Requirements for the floor that carries the electrical and air units at the rear of a take-out robot, under its covers. Coordinates are x from the frame's middle and y toward the rear, in mm.

- It rests on two frame members with outer faces at x = ±186 and M4 threads at x = ±177, y = 78, 190 and 335. Cover walls, 3 mm thick, stand just inside the outer faces.
- On each side edge stands a bar 12 mm wide and 16 mm high, from y = 50 to 350, held by the same M4 screws. The covers are screwed to these bars; bars and covers weigh 1.7 kg.
- Units on top, fitted last, each with two feet for M4: terminal box at (55, 74) and (55, 186); valves at (-85, 79) and (-85, 201); ejector at (120, 214) and (120, 326). Together they weigh 2 kg.
- A hose holder with M5 threads at (-166, 35) and (-126, 35), screwed from below.
- A 30 mm cable bundle rises at (-72, 260), and single leads between x = -25 and 62 at y = 232 to 244.
- A motor with its reducer lies 4 mm under the rear edge, and the top of its mounting plate, at x = -128 to -116, only 1 mm under the floor. Crash stops reach 90 m/s².
- 300 a year.

A motor lies close under the rear edge, so there is no room for a stiffening flange. The units go on last, when no nut can be held from below. That leaves a flat plate with threads in it. I take DC01 4 mm thick, which gives the units' M4 screws one full diameter of thread. It is laser-cut, tapped and zinc plated.

Stiffness is no concern. 2 kg in the middle of a 354 mm span bends it by about 0.06 mm, as the window leaves 262 mm of its width there. The plate itself weighs 3.4 kg; with the units, bars, covers and hose holder that makes 7.2 kg, so a crash stop puts 650 N on six screws, or 110 N on each, which an M4 screw holds easily.

The plate measures 366 x 330 mm and ends where the cover walls begin. One window of 170 x 68 mm, with 15 mm corners, lets the bundle and all the single leads through between the units, so plugs can pass without being taken off their cables. On a bare laser-cut steel edge, swaying cables could chafe through, a motor's 200 V supply among them. So the window gets 0.45 m of rubber edge trim for 4 mm sheet, pushed on before the floor is laid on its members. The trim is at most 3 mm thick, which leaves 1 mm over the motor, and its lips reach at most 12 mm from the edge, which keeps them 4 mm short of the motor's mounting plate. The opening is then still 164 x 62 mm, with 10 mm to spare beside the bundle. The trim weighs about 50 g, too little to move the sums above. The hose holder gets 5.5 mm clearance holes, as its threads are its own.

The model, in CadQuery:

```python
"""Deck."""

import cadquery as cq


def sides(points):
    """The points and their mirror images in the first coordinate."""
    return [(s * u, v) for s in (-1, 1) for u, v in points]


CLEARANCE = {3: 3.4, 4: 4.5, 5: 5.5, 6: 6.6, 8: 9, 10: 11, 16: 18, 20: 22}
COVER_T = 3
MEMBER_OUT = 186
DECK_FROM, DECK_TO, DECK_T, DECK_SCREWS = 20, 350, 4, (78, 190, 335)
DECK_WINDOW = (-100, 70, 222, 290)  # its edge gets rubber trim, at most 3 thick, before any cable is laid
BAR_W = 12
HOSE_START = (-146, 35)
HOLDER_SCREWS = (-20, 20)
DECK_UNITS = {  # centre, size
    "Terminal box": ((55, 130), (150, 100, 70)),
    "Valve manifold": ((-85, 140), (80, 110, 75)),
    "Vacuum ejector": ((120, 270), (40, 100, 60)),
}
UNIT_FOOT = 12


def plate(u0, u1, v0, v1, r):
    """A plate of the deck's thickness with rounded corners."""
    return (
        cq.Workplane("XY")
        .center((u0 + u1) / 2, (v0 + v1) / 2)
        .rect(u1 - u0, v1 - v0)
        .extrude(DECK_T)
        .edges("|Z")
        .fillet(r)
    )


DECK_HALF = MEMBER_OUT - COVER_T
DECK_SCREW_X = DECK_HALF - BAR_W / 2


def unit_holes(centre, size):
    """A bought electrical or air unit has a foot at each end."""
    return [(centre[0], centre[1] + s * (size[1] + UNIT_FOOT) / 2) for s in (-1, 1)]


def holes(d, points):
    return cq.Workplane("XY").pushPoints(points).circle(d / 2).extrude(DECK_T)


DECK_HOLES = sides([(DECK_SCREW_X, y) for y in DECK_SCREWS])
DECK_HOLDER_HOLES = [(HOSE_START[0] + x, HOSE_START[1]) for x in HOLDER_SCREWS]
DECK_UNIT_HOLES = [p for unit in DECK_UNITS.values() for p in unit_holes(*unit)]

deck = (
    plate(-DECK_HALF, DECK_HALF, DECK_FROM, DECK_TO, 3)
    .cut(plate(*DECK_WINDOW, 15))
    .cut(holes(CLEARANCE[4], DECK_HOLES))
    .cut(holes(CLEARANCE[5], DECK_HOLDER_HOLES))
    .cut(holes(4, DECK_UNIT_HOLES))
)

result = deck
```
